Four AA cells (IEC R6, up to 14.5 x 50.5 mm) power a small robot car, and this part holds them side by side on its deck, where fingers must be able to lift them out. From the middle of its underside, the deck has M3 holes at x = ±7.7 mm, a lead hole ending 29.2 mm in front and a slot starting 31.2 mm behind. Contacts are bought: 2.5 mm eyelets, springs 11 mm long that press with 5 N, some linked to an eye 15.4 mm away, and two crimped lead tags at the rear outer bays. 50,000 a year, indoors, with the odd leaking cell.

The linked springs set the bay pitch at 15.4 mm, so four bays fit in 63 mm of width. The length is 58 mm, just inside the lead hole in front. Each bay is 55.2 mm long, which leaves room for a compressed spring behind the longest cell.

PP is injection-moulded here because it resists leaked electrolyte and bends without cracking. That matters for the four clips, which curl about 1 mm over the outer cells. Openings in the floor let the mould form them without slides.

Dividers are 14 mm high near the ends but 9.5 mm in the middle, where fingers reach the cells. The two middle cells have no clips and rely on spring force.

Two countersunk screw seats lie flush with the cells' underside, 2 mm up, so cells pass over the heads. Pockets in the rear wall stop the lead tags from turning.

Neighbouring cells lie opposite ways round, and without marks only the springs would hint at it. A cell put in backwards still touches both contacts, and the other three then charge it until it leaks or bursts. So each bay's floor has a − toward its spring and a + toward the other end, 5 mm tall, raised 0.3 mm and centred 11 mm from the bay's middle; there they clear the screw seats and pads, and lie 0.5 mm below the cells. The − runs along the bay, because the pads run across it and a − laid that way would look like one more pad.

The model, in build123d:

```python
"""Cell holder."""

import math
from build123d import *

DRAFT = 0.6  # degrees, on moulded walls
SLOPE = math.tan(math.radians(DRAFT))
M3_HOLE = 3.3
UP = (Align.CENTER, Align.CENTER, Align.MIN)
HOLDER_W = 63
HOLDER_L = 58
HOLDER_H = 16
HOLDER_CORNER = 7
CELL_D, CELL_PITCH, CELL_Z = 14.5, 15.4, 9.25
BAYS = [(k - 1.5) * CELL_PITCH for k in range(4)]
HOLDER_FLOOR, HOLDER_END, HOLDER_SIDE = 1.2, 1.4, 9.5
BAY_L, BAYS_HALF = HOLDER_L - 2 * HOLDER_END, BAYS[-1] + CELL_D / 2
CLIP_Y, CLIP_L, CLIP_H, CLIP_WINDOW = 17.5, 13, 13, 3.5
DIVIDER_H, DIVIDER_LOW, DIVIDER_HIGH = 14, 12, 18.5
HOLDER_SCREWS = [(BAYS[1], 0), (BAYS[2], 0)]
REAR_SLIT_X, REAR_SLIT = -1.8, (1.2, 7)
EYELET_D = 2.5
RECESS_D, RECESS = 6, 0.3  # round each hole, outside the end walls
TERMINALS = (BAYS[0], BAYS[3])  # minus and plus, in the rear wall
TAG_T = 0.3
TAG_L = 7
TAG_BARREL_D = 1.9
SPRING_FOOT = 5.4
MARK_L, MARK_W, MARK_H, MARK_Y = 5, 1, 0.3, 11  # polarity marks on the bays' floors


def clip_windows():
    """The openings in the floor through which the four clips are moulded"""
    with BuildPart() as windows:
        for z, inner, outer, length in ((0, CLIP_WINDOW, 0.15, CLIP_L + 1.6), (CLIP_H, CLIP_WINDOW - 1.2, 0.01, CLIP_L + 0.1)):
            with BuildSketch(Plane.XY.offset(z)):
                with Locations((BAYS_HALF + (outer - inner) / 2, CLIP_Y)):
                    Rectangle(inner + outer, length)
        loft(ruled=True)
        mirror(about=Plane.XZ)
        mirror(about=Plane.YZ)
    return windows.part


def contact_openings():
    """A recessed hole at each end of each bay, a pocket that keeps each lead tag from turning, and a slit in the rear wall."""
    depth = 2 * HOLDER_END + 0.4
    with BuildPart() as openings:
        for x in BAYS:
            for end in (-1, 1):
                tagged = end > 0 and x in TERMINALS
                with Locations(Plane((x, end * HOLDER_L / 2, CELL_Z), (1, 0, 0), (0, end, 0))):
                    Cylinder(EYELET_D / 2, depth)
                    Cylinder(RECESS_D / 2, 2 * (RECESS + TAG_T if tagged else RECESS))
                    if tagged:
                        Box(TAG_L + 4, TAG_BARREL_D + 0.4, 2 * (RECESS + TAG_T), align=(Align.MIN, Align.CENTER, Align.CENTER))
        with Locations((REAR_SLIT_X, HOLDER_L / 2, CELL_Z)):
            Box(REAR_SLIT[0], depth, REAR_SLIT[1])
    return openings.part


with BuildPart() as bays:
    for x in BAYS:
        with BuildSketch(Plane.XY.offset(HOLDER_H)):
            with Locations((x, 0)):
                Rectangle(CELL_D + 2 * SLOPE * (HOLDER_H - CELL_Z), BAY_L + 2 * SLOPE * (HOLDER_H - CELL_Z))
        extrude(amount=HOLDER_FLOOR - HOLDER_H, taper=DRAFT)
    fillet(bays.edges().group_by(Axis.Z)[0].filter_by(Axis.Y), 2)
with BuildPart() as body:
    with BuildSketch(Plane.XZ) as end_wall:
        low, high = HOLDER_W / 2 - SLOPE * CELL_Z, HOLDER_W / 2 + SLOPE * (HOLDER_H - CELL_Z)
        Polygon((-low, 0), (low, 0), (high, HOLDER_H), (-high, HOLDER_H), align=None)
        fillet(end_wall.vertices().group_by(Axis.Y)[-1], HOLDER_CORNER)
    extrude(amount=HOLDER_L / 2, both=True)
with BuildPart() as clips:  # the side walls curl over the outer cells
    with Locations((BAYS_HALF, 0, CELL_Z)), GridLocations(0, 2 * CLIP_Y, 1, 2):
        Box(2 * CLIP_WINDOW, CLIP_L, CLIP_H - CELL_Z, align=UP)
    with Locations(Plane((BAYS[-1], 0, CELL_Z), z_dir=(0, 1, 0))):
        Cylinder(CELL_D / 2, HOLDER_L, mode=Mode.SUBTRACT)
    mirror(about=Plane.YZ)
    add(body.part, mode=Mode.INTERSECT)
with BuildPart() as holder:
    add(body.part)
    add(bays.part, mode=Mode.SUBTRACT)
    with BuildSketch(Plane.YZ):  # the dividers are low in the middle, for the fingers
        Polygon((-BAY_L / 2, HOLDER_H), (-BAY_L / 2, DIVIDER_H), (-DIVIDER_HIGH, DIVIDER_H), (-DIVIDER_LOW, HOLDER_SIDE),
                (DIVIDER_LOW, HOLDER_SIDE), (DIVIDER_HIGH, DIVIDER_H), (BAY_L / 2, DIVIDER_H), (BAY_L / 2, HOLDER_H), align=None)
    extrude(amount=BAYS[-1], both=True, mode=Mode.SUBTRACT)
    with Locations((0, 0, HOLDER_SIDE)), GridLocations(HOLDER_W, 0, 2, 1):
        Box(CELL_D, BAY_L, HOLDER_H, align=UP, mode=Mode.SUBTRACT)
    add(clip_windows(), mode=Mode.SUBTRACT)
    add(clips.part)
    for x, end in ((-CELL_PITCH, -1), (0, 1), (CELL_PITCH, -1)):  # slits for the springs' links
        with Locations((x, end * (BAY_L / 2 - 0.6), CELL_Z - SPRING_FOOT / 2 - 0.5)):
            Box(2, 1.2, HOLDER_H, align=UP, mode=Mode.SUBTRACT)
    with Locations(*[(x, y, HOLDER_FLOOR) for x, y in HOLDER_SCREWS]):
        Cone(4.7, 4.2, CELL_Z - CELL_D / 2 - HOLDER_FLOOR, align=UP)
    with Locations(*[(x, y, CELL_Z - CELL_D / 2) for x, y in HOLDER_SCREWS]):
        CounterSinkHole(M3_HOLE / 2, 3.4, counter_sink_angle=90)
    with Locations(*[(x, y, HOLDER_FLOOR) for x in BAYS for y in (-CLIP_Y, CLIP_Y)]):  # pads that carry the cells
        Box(5, 1, CELL_Z - CELL_D / 2 - HOLDER_FLOOR, align=UP)
    for x, end in zip(BAYS, (1, -1, 1, -1)):  # a minus toward each bay's spring, at the rear (1) or front (-1), and a plus opposite
        with Locations((x, end * MARK_Y, HOLDER_FLOOR), (x, -end * MARK_Y, HOLDER_FLOOR)):
            Box(MARK_W, MARK_L, MARK_H, align=UP)  # along the bay, so that no minus looks like a pad
        with Locations((x, -end * MARK_Y, HOLDER_FLOOR)):
            Box(MARK_L, MARK_W, MARK_H, align=UP)
    add(contact_openings(), mode=Mode.SUBTRACT)

result = holder.part
```
